Each side of a robot's electronics tower has a fan that blows in outside air. This part holds the fan and makes sure that its air comes from the vent, through a filter, and not from inside the tower.

Datum: fan axis, on the inner faces of two posts; x to the rear, y up, z outward.

- Posts: slotted profile, 30 mm square, centred on x −67 and 70, with slots for M4 nuts.
- The outer skin's inner face is at z 30. It slides on past the posts, so nothing may touch it.
- Vent opening: 98 x 72 mm, centred on x −25, y 0.
- Fan: 80 mm square, 25 thick, on the inner side; M4 holes on a 71.5 mm square.
- Filter: foam mat, 102 mm high and 8 mm thick, between fan and vent; its ears, 80 mm high, tuck into the slots of both posts.
- The fan is changed from inside, with one tool.
- 100 a year.

The posts already form two walls of a duct; only top, bottom and back are missing. One folded sheet supplies all three: 2 mm 5052-H32, laser-cut, with flanges at top and bottom.

The back is 161 x 104 mm and overlaps both posts by 27 mm, where one M4 screw each holds it. The flanges are 106 mm long, 0.5 mm short of each post, and reach out to 0.5 mm from the skin, which can therefore slide past. Between them is a 100 mm high channel that grips the foam mat.

The vent sits 25 mm off the fan's axis, and the 30 mm deep duct leads the air across. The front post covers 22 mm of the vent's width, which leaves an opening of 76 x 72 mm into the duct.

A 76 mm hole serves the fan. Round it, four 5.4 mm holes take press-in M4 nuts, so the fan's screws go in from inside and nobody has to hold a nut in the duct.

The part in build123d (millimetres):

```python
"""Fan plate. Here z = 0 is the sheet's inner face, so the posts' inner faces are at z = 2 and the skin's at z = 32."""

from build123d import *

SIDES = (1, -1)
UP = (0, 0, 1)
CLEAR = {3: 3.4, 4: 4.5, 5: 5.5, 6: 6.6, 8: 9, 10: 11}  # clearance holes, ISO 273 medium
CLINCH_D = 5.4
SKIN = 2
SEAM = 0.5
PROFILE = 30
TOWER_POST_YS = (-407, -270)
RELIEF = 3
FAN = 80
FAN_HOLES = 71.5
FAN_Y = -340
FAN_PLATE_H = 104


def corners(across, along):
    return [(a * across / 2, b * along / 2) for a in SIDES for b in SIDES]


TURNED = (Location(), Rot(0, 0, 180))


def strip(points, t, r):
    """The section of a bent sheet: its outer face runs through the points, the metal lies to the left, and r is the inner radius."""
    points = [Vector(*p) for p in points]
    ways = [(b - a).normalized() for a, b in zip(points, points[1:])]
    lefts = [Vector(-w.Y, w.X) for w in ways]
    inner = [p + (a + b) * (t / (1 + a.dot(b))) for p, a, b in zip(points, lefts[:1] + lefts, lefts + lefts[-1:])]
    turns_left = [a.cross(b).Z > 0 for a, b in zip(ways, ways[1:])]
    with BuildSketch() as section:
        with BuildLine():
            Polyline(*points, *inner[::-1], close=True)
        make_face()
        for p, q, left in zip(points[1:], inner[1:], turns_left):
            for corner, radius in ((p, r + t * left), (q, r + t * (not left))):
                fillet(section.vertices().sort_by_distance(corner)[0], radius)
    return section.sketch


def fold(edge, length, height, t):
    """For a flange at an edge (x along it, y into the plate, z the way it rises): the notch that frees it, and its section."""
    root = 2.5 * t
    with BuildSketch() as notch:
        Rectangle(length + 2 * RELIEF, 2 * root)
    return edge * notch.sketch, edge * Plane.YZ.location * strip([(0, height), (0, 0), (root, 0)], t, t)


FAN_BAY, FAN_BAY_Y, FAN_DUCT = TOWER_POST_YS[1] - TOWER_POST_YS[0] - PROFILE, sum(TOWER_POST_YS) / 2 - FAN_Y, SKIN + PROFILE - SEAM

with BuildPart() as part:
    with BuildSketch():
        with Locations((FAN_BAY_Y, 0)):
            RectangleRounded(FAN_BAY + PROFILE + 24, FAN_PLATE_H, 5)
        Circle(FAN / 2 - 2, mode=Mode.SUBTRACT)
        with Locations(*corners(FAN_HOLES, FAN_HOLES)):
            Circle(CLINCH_D / 2, mode=Mode.SUBTRACT)
        with Locations(*[(y - FAN_Y, 0) for y in TOWER_POST_YS]):
            Circle(CLEAR[4] / 2, mode=Mode.SUBTRACT)
    extrude(amount=SKIN)
    for turn in TURNED:
        notch, section = fold(Pos(FAN_BAY_Y, 0) * turn * Pos(0, -FAN_PLATE_H / 2), FAN_BAY - 2 * SEAM, FAN_DUCT, SKIN)
        extrude(notch, SKIN, dir=UP, mode=Mode.SUBTRACT)
        extrude(section, FAN_BAY / 2 - SEAM, both=True)

result = part.part
```
